Two level members span the stand of a conveyor from front to back and carry the machine's base plate near the front.

- Datum: the front end, on the member's centreline.
- It fits between two beams whose inner faces are 600 mm apart. The beams are 40 mm high with 8 mm slots at mid-height. Tops must be flush.
- The base plate has two M6 screws for each member, 79 and 101 mm from the front end and 20 mm to one side of the centreline.
- Worst load about 1,000 N down at those screws, with every carriage full and a hand pushing on the machine's end.
- The machine may be moved back or forth on site, and other equipment added behind it.
- 120 a year, indoors.

Moving the machine on site means that its screws can't have fixed threads. A length of 40 x 80 mm profile has two slots in its top, each 20 mm off the centreline, just where the base plate's screws are. Slot nuts take the screws at any place along it.

Laid flat it is as high as the beams, so the tops come flush, and its own slots meet theirs at mid-height for ordinary corner brackets. It is sawn square to 600 mm and needs no holes.

The bending is modest. 1,000 N at 90 mm from one end of 600 mm gives 1,000 x 90 x 510 / 600 = 76,500 N mm. It is worst with the machine moved back to mid-span: 1,000 x 600 / 4 = 150,000 N mm. At 100 MPa that asks a section modulus of 1,500 mm³. A solid bar of this size has 21,300 mm³, so the hollow profile needs only 7% of that.

CAD program (CadQuery, mm):

```python
"""Bearer. It lies along X with the origin at its middle: the front end is at x = -300, the top at z = 20."""

from math import hypot
import cadquery as cq

CELL, SLOT_W, SLOT_LIP, SLOT_ROOM, SLOT_SIDE, SLOT_FLOOR, SLOT_DEPTH, CORE_D = 40, 8.2, 4, 20, 7, 9, 12.5, 6.8
PROFILE_WALL = 2.5
PROFILE_R = 2.5
CORNER_VOID = 5
STRETCHER_L = 760
BEARER_L = STRETCHER_L - 4 * CELL
BOTH = (-1, 1)


def both_ways(points):
    """The points, and the same turned half round the origin."""
    return [(s * x, s * y) for s in (1, -1) for x, y in points]


def profile_outline():
    """The 80 x 40 section with its six T-slots, anticlockwise."""
    half = [(SLOT_W / 2, 0), (SLOT_W / 2, SLOT_LIP), (SLOT_ROOM / 2, SLOT_LIP), (SLOT_ROOM / 2, SLOT_SIDE), (SLOT_FLOOR / 2, SLOT_DEPTH)]
    slot = [(-u, depth) for u, depth in half] + half[::-1]
    wide = [(s * CELL / 2 + u, depth - CELL / 2) for s in BOTH for u, depth in slot]
    narrow = [(CELL - depth, u) for u, depth in slot]
    return both_ways([(-CELL, -CELL / 2), *wide, (CELL, -CELL / 2), *narrow])


def middle_void():
    """The middle hollow."""
    y = CELL / 2 - PROFILE_WALL
    neck = (CELL - SLOT_ROOM) / 2 - PROFILE_WALL
    return both_ways([(neck, -y), (neck, -12), (14, -5.5), (14, 5.5), (neck, 12), (neck, y)])


length = BEARER_L
void_inset = 2 * PROFILE_WALL + CORNER_VOID

result = (
    cq.Workplane("YZ")
    .workplane(offset=-length / 2)
    .polyline(profile_outline()).close()
    .polyline(middle_void()).close()
    .rarray(2 * CELL - void_inset, CELL - void_inset, 2, 2)
    .rect(CORNER_VOID, CORNER_VOID)
    .pushPoints([(-CELL / 2, 0), (CELL / 2, 0)])
    .circle(CORE_D / 2)
    .extrude(length)
    .edges("|X")
    .filter(lambda e: hypot(e.Center().y, e.Center().z) > hypot(CELL, CELL / 2) - 1)
    .fillet(PROFILE_R)
)
```
